Inside each powered joint of a leg robot, a lever pushes this block sideways between springs, 4.5 mm each way, with up to 880 N. From the midpoint between two parallel guide rods, the block rides on sleeves of 8.04 mm outside diameter centred 9.5 mm above and below; the springs, 25 mm long when free and preloaded by 4.5 mm, stand on the rods against seats 26 mm to either side, and the lever's finger comes up from below, 5.8 to 13.5 mm in front of the rods, ending 2.5 mm above the midpoint in a slot for a 6 mm pin at 9 mm. A sensor 24 mm above the midpoint reads a magnet of 12 × 5 × 3 mm that travels with the block, the lever's plate lies 20 mm below with a 4 mm radius at the finger's root, and 180 blocks are needed a year.

Each preloaded spring is 20.5 mm long, so 52 mm between the seats leaves 11 mm for the block. Preload equals travel, so no spring goes slack.

I mill it from brass C360. Steel would draw off the magnet's field; brass leaves it alone and cuts cleanly. Both sleeve holes are 8 mm for a press fit.

The pin is pressed into a bore from the top and hangs into the lever's slot at mid-height, so the push lies midway between the rods and doesn't tip the block from one to the other. Below that bore the front is cut away to make room for the finger. The block starts 16 mm below the midpoint, just above the radius at the finger's root.

A groove 5.1 mm wide and 1.5 mm deep across the top locates the magnet over the upper rod. Its top then passes 2.5 mm under the sensor board.

CAD program (CadQuery, mm):

```python
"""Spring slider."""

import cadquery as cq

LEVER_Z = 5.5
LEVER_T = 5
HOOD_TOP = 68
ROD_Y = 48
ROD_Z = (21, 40)
PIVOT_D = 6
PIVOT_Y = 57
ROD_MIDDLE = sum(ROD_Z) / 2
GUIDE_D = 8
FINGER_ROOT = 4
SLIDER_HALF = 5.5
SLIDER_Z = (LEVER_Z + LEVER_T + FINGER_ROOT, 50.5)
FINGER_Y = (53.8, 61.5)
FINGER_FORK = 5
TORQUE_MAGNET = (12, 5, 3)
PLAY = 0.1
PRESS = 0.02


def make_spring_slider():
    """Of brass, which leaves the torque magnet's field alone.

    The origin is on the joint's axis: the midpoint between the rods is at (0, 48, 30.5), with x along the rods, y to the front and z up.
    """
    back, front = ROD_Y - 7.5, PIVOT_Y + 6
    finger_back = FINGER_Y[0] - 0.7
    finger_top = ROD_MIDDLE + FINGER_FORK / 2 + 0.5
    bore = PIVOT_D - PRESS

    finger_room = cq.Workplane("XY", origin=(0, finger_back, SLIDER_Z[0])).box(
        20, HOOD_TOP - finger_back, finger_top - SLIDER_Z[0], centered=(True, False, False)
    )
    rod_holes = (
        cq.Workplane("YZ")
        .pushPoints([(ROD_Y, z) for z in ROD_Z])
        .circle(GUIDE_D / 2)
        .extrude(10, both=True)
    )
    return (
        cq.Workplane("XY", origin=(0, back, SLIDER_Z[0]))
        .box(2 * SLIDER_HALF, front - back, SLIDER_Z[1] - SLIDER_Z[0], centered=(True, False, False))
        .edges("|Z")
        .fillet(1)
        .cut(finger_room)
        .cut(rod_holes)
        .faces(">Z")
        .workplane(origin=(0, PIVOT_Y, SLIDER_Z[1]))
        .cskHole(bore, bore + 2 * 0.3, 90, depth=SLIDER_Z[1] - ROD_MIDDLE)
        .faces(">Z")
        .workplane(origin=(0, ROD_Y, SLIDER_Z[1]))
        .rect(20, TORQUE_MAGNET[1] + PLAY)
        .cutBlind(-TORQUE_MAGNET[2] / 2)
    )


result = make_spring_slider()
```
